A yellow cargo lid gets a black stripe along its right edge, continuing the black cap on the roof ahead of it. Your part is that stripe. Take x to the right from the centre plane and y rearward. The cap's inner edge is at x 174. The lid's edge is at x 230.5; its front is at y -10.5, and its tail slants from y 431 at x 174 to y 450 at the outer corner. The lid's surface is an arc of radius 3,000 along y, lying 1 mm below the surrounding roof, and it mustn't be pierced. The stripe should finish within a millimetre of the roof's level. It sees sun, rain and hands, and scratches mustn't show another colour. The lid opens, so nothing may overhang its edge. Quantity: two a year.

Scratches decide the material: ABS sheet that is black right through needs no paint, and its cut edges match. Bare ABS fades and turns brittle in the sun, so it must be the outdoor kind, with a black ASA cap on its upper face.

At 1.5 mm thick it stands 0.5 mm above the roof. The outline follows the lid's edge exactly on the outside, front and tail, and the cap's line at x 174 on the inside. That makes a strip 56.5 mm wide and about 460 long.

It is cut on a router, since a laser melts the edges of ABS and drives hydrogen cyanide out of it. Then it is bent hot to the 3,000 mm arc, so that it lies on the lid without springing up at its ends while the glue sets.

Three fine lines cross it at y 20, 78 and 282. The router engraves them with a 0.6 mm cutter, 0.3 deep, before it cuts the outline, which leaves 1.2 mm of sheet under them. They go through the ASA, which is only a tenth or two of a millimetre thick, so black water-based acrylic paint for outdoor use is wiped into them after bending.

CAD program (FreeCAD, mm):

```python
"""Right roof strip. Here x counts to the left from the centre plane, so the strip lies at negative x."""

import math
import FreeCAD as App
import Part
from FreeCAD import Vector

RIGHT = Vector(-1, 0, 0)
ROOF_R, ROOF_Y, ROOF_Z = 3000, 570, 810  # the roof is an arc with this crest
LID_Y, LID_X = -12, 232  # front and sides of the roof opening
LID_GAP, LID_SINK, PANEL_T = 1.5, 1, 1.5
LID_TAIL = [(0, 400), (75, 405), (174, 431), (LID_X - LID_GAP, 450)]
STRIP_X = 174
STRIP_SEAMS = (20, 78, 282)
SEAM_W = 0.6
SEAM_DEPTH = 0.3


def roof_angle(y):
    return math.degrees(math.asin((ROOF_Y - y) / ROOF_R))


def on_roof(x, y, height):
    """A point at a height over the roof, measured square to it at y."""
    angle = math.radians(roof_angle(y))
    r = ROOF_R + height
    return Vector(x, ROOF_Y - r * math.sin(angle), ROOF_Z - ROOF_R + r * math.cos(angle))


def roof_layer(x0, x1, low, high, y0=-150, y1=520):
    """A layer swept along the roof's arc; its ends are square to the roof."""
    corners = [(x0, low), (x1, low), (x1, high), (x0, high), (x0, low)]
    section = Part.Face(Part.makePolygon([on_roof(x, y0, h) for x, h in corners]))
    return section.revolve(Vector(0, ROOF_Y, ROOF_Z - ROOF_R), RIGHT, roof_angle(y0) - roof_angle(y1))


def lid_sheet(plan, low, high, seams=()):
    """A sheet bent to the roof's arc and cut to a plan."""
    points = [Vector(x, y, 700) for x, y in plan]
    prism = Part.Face(Part.makePolygon(points + points[:1])).extrude(Vector(0, 0, 150))
    sheet = roof_layer(-LID_X, LID_X, low, high, LID_Y + LID_GAP).common(prism)
    for y in seams:
        sheet = sheet.cut(roof_layer(-LID_X, LID_X, high - SEAM_DEPTH, high + 1, y - SEAM_W / 2, y + SEAM_W / 2))
    return sheet.removeSplitter()


left_plan = [(STRIP_X, -50), *LID_TAIL[2:], (LID_X - LID_GAP, -50)]
right_plan = [(-x, y) for x, y in left_plan]

result = lid_sheet(right_plan, -LID_SINK, PANEL_T - LID_SINK, STRIP_SEAMS)
Part.show(result)
```
